A robot's fogger is filled from above, around a mist pipe that stays in place. Design the right half of the cover over this opening. Datum: middle of the fogger's seam, y forward, z up.

The white shroud around it has a flat top at z = 224, which rounds into the rear wall with a radius of 34. Its seat for the cover is a ledge 8 mm wide at z = 221. The seat ends at x = 131.5 and y = 126.5, with a corner radius of 6.5, and is open to the rear, where the ledge crosses from side to side between y = -149 and y = -141. Behind it, a grip recess in the rear wall goes down to z = 165. It reaches x = 131.2 at z = 200, and its bottom corners have a radius of 15.

The pipe's foot is a rounded square, 114 mm wide with 35 mm corners, about (0, -6). The left half of the cover meets this one at x = 0.

Staff take it off daily without tools, often with wet gloves. A resting hand presses with 20 N. 1,000 a year.

Because the cover is split at the pipe, this half lifts straight up without taking the pipe out. It is simply laid in, so nothing has to be undone.

I mould it in ABS, 3 mm thick, which fills the seat from z = 221 to 224 and ends flush with the shroud. At the rear it follows the 34 mm radius and curls down to z = 200. That leaves 35 mm of the grip recess open below its lip, so gloved fingers can hook under it and lift.

At the top, the gaps are 1.1 mm at the side, 0.5 in front, 0.75 round the pipe's foot and 0.7 to the middle. The ledge bears the lid in front, at the side and at the rear.

The rounded rear edge reaches 31 mm behind the ledge. Without legs, the half weighs about 1.1 N, centred 114 mm in front of the ledge's rear edge, so 20 N would tip it from 6 mm behind that edge on. Two legs under the lip therefore stand on the recess's floor at z = 165: one next to the middle and one at x = 112, as far out as that floor is flat. The lip ends 3 mm behind their feet, and the lid's weight holds 20 N up to 7 mm behind them. Only within 13 mm of the side would 20 N on the very edge still tip it, and a hand that lies there rests on the shroud too.

Each leg is a cross, 12 mm deep and 6 mm wide, of ribs that are 2 mm thick at the lid. A flat leg would sway sideways under less than 20 N. That leaves 100 mm between them for the fingers.

The top has a border groove 0.7 mm deep and diagonal grooves 0.5 deep. All of them open upward, and the legs taper toward their feet by 0.5° a side, so the mould needs no slide. The gate sits on the front edge.

The part in build123d (millimetres):

```python
"""Right lid."""

import functools
import math
from build123d import *

CUT = Mode.SUBTRACT
KEEP = Mode.INTERSECT


def tan(angle):
    return math.tan(math.radians(angle))


FOG_HALF_W, FOG_HALF_L, FOG_UP, FOG_DOWN, FOG_R, BEVEL = 180, 184, 224, 136, 34, 24
WALL, DRAFT = 3, 0.7  # the sides lean by the draft
LID_HALF = 131
LID_Y = 126
LIP_Z = 200
LID_GAP = 0.4
LEDGE_Y = -149
GROOVE_PITCH, GROOVE_DEPTH, BORDER_W, BORDER_DEPTH, LID_R = 24, 0.5, 4, 0.7, 6
PIPE_Y = -6
COLLAR_W = 114
COLLAR_R = 35
GRIP_Z = 165  # the floor of the grip recess
LEGS_X, LEG_Y, LEG_W, LEG_L, LEG_T, LEG_DRAFT = (4.5, 112), -171.5, 6, 12, 1.3, 0.5  # sizes at the foot


def at_y(y):
    return Plane.XZ.offset(-y)


def at_z(z):
    return Plane.XY.offset(z)


def outline(points, plane=Plane.XY):
    """A polygon that faces the way of its plane."""
    area = sum(a[0] * b[1] - a[1] * b[0] for a, b in zip(points, [*points[1:], points[0]]))
    with BuildSketch(plane) as sketch:
        Polygon(*(points if area > 0 else points[::-1]), align=None)
    return sketch.sketch


@functools.cache
def fog_form(way, inset=0):
    """The fogger's form above (1) or below (-1) the seam, less an inset; it runs a little past the seam."""
    far, past = (FOG_UP if way > 0 else FOG_DOWN) - inset, -5

    def leaning(half, far):
        right = [(half - inset - h * tan(DRAFT), way * h) for h in (past, far)]
        return (right + [(-u, v) for u, v in right[::-1]])[::way]

    with BuildPart() as piece:
        with BuildSketch(Plane.YZ) as side:
            Polygon(*leaning(FOG_HALF_L, far), align=None)
            fillet(side.vertices().group_by(Axis.Y)[-(way > 0)], FOG_R - inset)
        extrude(amount=FOG_HALF_W - inset, both=True)
        rims = [e for e in piece.edges() if abs(e.center().X) > FOG_HALF_W - inset - 1 and way * e.center().Z > 0]
        chamfer(rims, BEVEL - inset * (2 - math.sqrt(2)))
        extrude(outline(leaning(FOG_HALF_W, far + 1), Plane.XZ), 2 * FOG_HALF_L, both=True, mode=KEEP)
    return piece.part


def leg(x):
    """A cross-shaped leg, from its foot on the recess's floor up into the lid's rounded wall."""
    grow = 2 * (FOG_UP - GRIP_Z) * tan(LEG_DRAFT)
    with BuildPart() as piece:
        for wide, deep in ((LEG_W, LEG_T), (LEG_T, LEG_L)):
            for z, more in ((GRIP_Z, 0), (FOG_UP, grow)):
                with BuildSketch(at_z(z)), Locations((x, LEG_Y)):
                    Rectangle(wide + more, deep + more)
            loft(ruled=True)
        add(fog_form(1, WALL / 2), mode=KEEP)
    return piece.part


side = 1

half, gap = LID_HALF - 0.3, LID_GAP
lean = (FOG_UP - LIP_Z) * tan(DRAFT)
with BuildPart() as piece:
    add(fog_form(1))
    add(fog_form(1, WALL), mode=CUT)
    ends = [(side * gap, LIP_Z), (side * half, LIP_Z), (side * (half - lean), FOG_UP), (side * (gap + lean), FOG_UP)]
    extrude(outline(ends, at_y(LID_Y)), 2 * FOG_HALF_L, mode=KEEP)
    with BuildSketch(at_z(FOG_UP)):
        with Locations((side * half, LID_Y)):  # the front corner
            Rectangle(2 * LID_R, 2 * LID_R)
        with Locations((side * (half - LID_R), LID_Y - LID_R)):
            Circle(LID_R, mode=CUT)
        with Locations((0, PIPE_Y)):
            RectangleRounded(COLLAR_W + 1.5, COLLAR_W + 1.5, COLLAR_R + 0.75)
    extrude(amount=-WALL, mode=CUT)
    border, middle = (2 * (half - WALL), LID_Y - LEDGE_Y - 3 * WALL), (LEDGE_Y + LID_Y + WALL) / 2
    with BuildSketch(at_z(FOG_UP)), Locations((0, middle)):
        RectangleRounded(*border, LID_R)
        RectangleRounded(*[v - 2 * BORDER_W for v in border], LID_R - BORDER_W, mode=CUT)
    extrude(amount=-BORDER_DEPTH, mode=CUT)
    with BuildSketch(Plane((0, PIPE_Y, FOG_UP), x_dir=(1, 1, 0), z_dir=(1, -1, 0))), GridLocations(GROOVE_PITCH, 1, 15, 1):
        Rectangle(GROOVE_DEPTH * math.sqrt(2), GROOVE_DEPTH * math.sqrt(2), rotation=45)
    grooves = extrude(amount=FOG_HALF_L + 20, both=True, mode=Mode.PRIVATE)
    field = Pos(0, middle, FOG_UP) * Box(*[v - BORDER_W - 1 for v in border], WALL, mode=Mode.PRIVATE)
    add(grooves & field, mode=CUT)
    for x in LEGS_X:  # they bear a hand on the rounded rear edge
        add(leg(side * x))

result = piece.part
```
